- Closes the hole in a reactor's floor through which a hot, RF-live stem hangs down. It holds the stem's insulator, keeps the seals cool and is the earthed conductor round the stem.
- Heights count from the floor's underside.
- Floor: 95 mm bore with a 100 mm recess 3.2 mm deep; six M6 threads on a 136 mm circle, one of them straight to the right of the axis.
- Stem: 90 mm in diameter; it needs 2.5 mm of space all round.
- Insulator: rests at −74 mm. Plate 94.4 mm, neck 55.6 mm in diameter and 25 mm long. An O-ring of 3.5 mm cord and 73.5 mm mean diameter seals under the plate. A nut on the stem holds the insulator down; it pulls against the well's underside, at −100 mm, through a ceramic washer 80 mm in diameter.
- RF matcher: hangs at −100 mm on four M4 screws, ±20 mm across and ±48 mm front to rear.
- Heat: 30 W down the stem. Water: 2 l/min at 20 °C and 0.3 MPa, through two G1/8 fittings at the rear.
- A pin lift begins 126 mm to the left of the axis.
- Inside vacuum, outside air. 12 a year.

Cooling, sealing and earthing all meet in this part. I turn it from 6061-T6 bar, which carries heat to the water about ten times better than stainless steel. It stays bare, because RF current returns through it.

The bore is 95 mm, so the 90 mm stem has its 2.5 mm all round. A 3 mm spigot in the floor's recess keeps that gap even. Air presses the flange against the floor, so the six screws carry little more than weight when the reactor is pumped.

The foot is 26 mm thick, from the insulator's seat down to the matcher. It is milled to a 108 mm square, which gives flat faces for the fittings. Three straight drillings lead the water round three sides of the stem, with 6 mm of metal under the O-ring's recess. The third opens at the side and is plugged. At 2 l/min, 30 W warm the water by 30 / 140 = 0.2 K.

The recess is 2.6 mm deep and squeezes its ring by a quarter.

The part in CadQuery (millimetres):

```python
"""Stem well."""

from math import radians, tan
import cadquery as cq

CLEAR = {3: 3.4, 4: 4.5, 5: 5.5, 6: 6.6, 8: 9, 10: 11}  # clearance holes by thread
COARSE = {3: 0.5, 4: 0.7, 5: 0.8, 6: 1, 8: 1.25, 10: 1.5, 12: 1.75, 16: 2}  # pitches by thread
HOSE_THREAD, HOSE_PITCH = 9.73, 0.907  # G1/8
PILOT_PLAY = 0.04
DRILL_POINT = tan(radians(20)) / 2


def corners(w, h, u=0, v=0):
    return [(u + i * w / 2, v + j * h / 2) for j in (-1, 1) for i in (-1, 1)]


def tap(face, d, depth, at, pitch=None, drilled=None):
    """A blind thread. Its core hole runs on for two pitches, or is "drilled" so deep."""
    pitch = pitch or COARSE[d]
    core, end = round(d - pitch + 0.001, 1), drilled or depth + 2 * pitch
    form = (
        cq.Workplane("XZ")
        .polyline([(0, 0), (d / 2, 0), (d / 2, depth), (core / 2, depth), (core / 2, end), (0, end + DRILL_POINT * core)])
        .close()
        .revolve(360, (0, 0), (0, 1))
        .val()
    )
    return face.pushPoints(at).eachpoint(lambda loc: form.moved(loc), True)


GROOVE_DEPTH = 0.75
GROOVE_WIDTH = 1.3
CORD = 3.5

PILOT_H = 3
STAGE_STEM_D = 90
DARK_SPACE = 2.5
WELL_BORE = STAGE_STEM_D + 2 * DARK_SPACE
WELL_BOLTS = 136
WELL_SEAL = 108.5
WELL_PILOT = 100
WELL_H = 100
WELL_FLANGE = 20
WELL_FLOOR = 26
STEM_SEAL = 73.5
SEAL_RECESS = (STEM_SEAL + 1.15 * CORD, GROOVE_DEPTH * CORD)  # diameter and depth; the air inside the O-ring presses it outward against the recess's wall
MATCHER_SCREWS = corners(40, 96)
WELL_SIDE = 108
WATER_RUN = 38
WATER_V = WELL_FLOOR / 2 - WELL_H
WELL_WATER = [(-WATER_RUN, WATER_V), (WATER_RUN, WATER_V)]


def make_stem_well():
    pilot, floor = (WELL_PILOT - PILOT_PLAY) / 2, WELL_FLOOR - WELL_H
    wall = (
        cq.Workplane("XZ")
        .polyline([
            (WELL_BORE / 2, floor), (WELL_SIDE / 2 - 1, floor), (WELL_SIDE / 2 - 1, -WELL_FLANGE), (74, -WELL_FLANGE),
            (74, -0.5), (74 - 0.5, 0), (pilot, 0), (pilot, PILOT_H - 0.5), (pilot - 0.5, PILOT_H), (WELL_BORE / 2, PILOT_H),
        ])
        .close()
        .revolve(360, (0, 0), (0, 1))
    )
    well = (
        cq.Workplane("XY", origin=(0, 0, -WELL_H))
        .rect(WELL_SIDE, WELL_SIDE)
        .extrude(WELL_FLOOR)
        .edges("|Z")
        .fillet(10)
        .faces(">Z")
        .workplane()
        .cboreHole(56, *SEAL_RECESS)
        .union(wall)
    )
    well = (
        well.copyWorkplane(cq.Workplane("XY"))
        .circle((WELL_SEAL + GROOVE_WIDTH * CORD) / 2)
        .circle((WELL_SEAL - GROOVE_WIDTH * CORD) / 2)
        .cutBlind(-GROOVE_DEPTH * CORD)
        .copyWorkplane(cq.Workplane("XY"))
        .polarArray(WELL_BOLTS / 2, 0, 360, 6)
        .hole(CLEAR[6], WELL_FLANGE)
    )

    bottom = cq.Workplane("XY", origin=(0, 0, -WELL_H))
    rear = cq.Workplane("XZ", origin=(0, WELL_SIDE / 2, 0))
    right = cq.Workplane("ZY", origin=(WELL_SIDE / 2, 0, 0))
    drilled = WELL_SIDE / 2 + WATER_RUN
    return (
        well.cut(tap(bottom, 4, 8, MATCHER_SCREWS))
        .cut(tap(rear, HOSE_THREAD, 9, WELL_WATER, HOSE_PITCH, drilled + 6))
        .cut(tap(right, HOSE_THREAD, 9, [(WATER_V, -WATER_RUN)], HOSE_PITCH, drilled))
    )


result = make_stem_well()
```
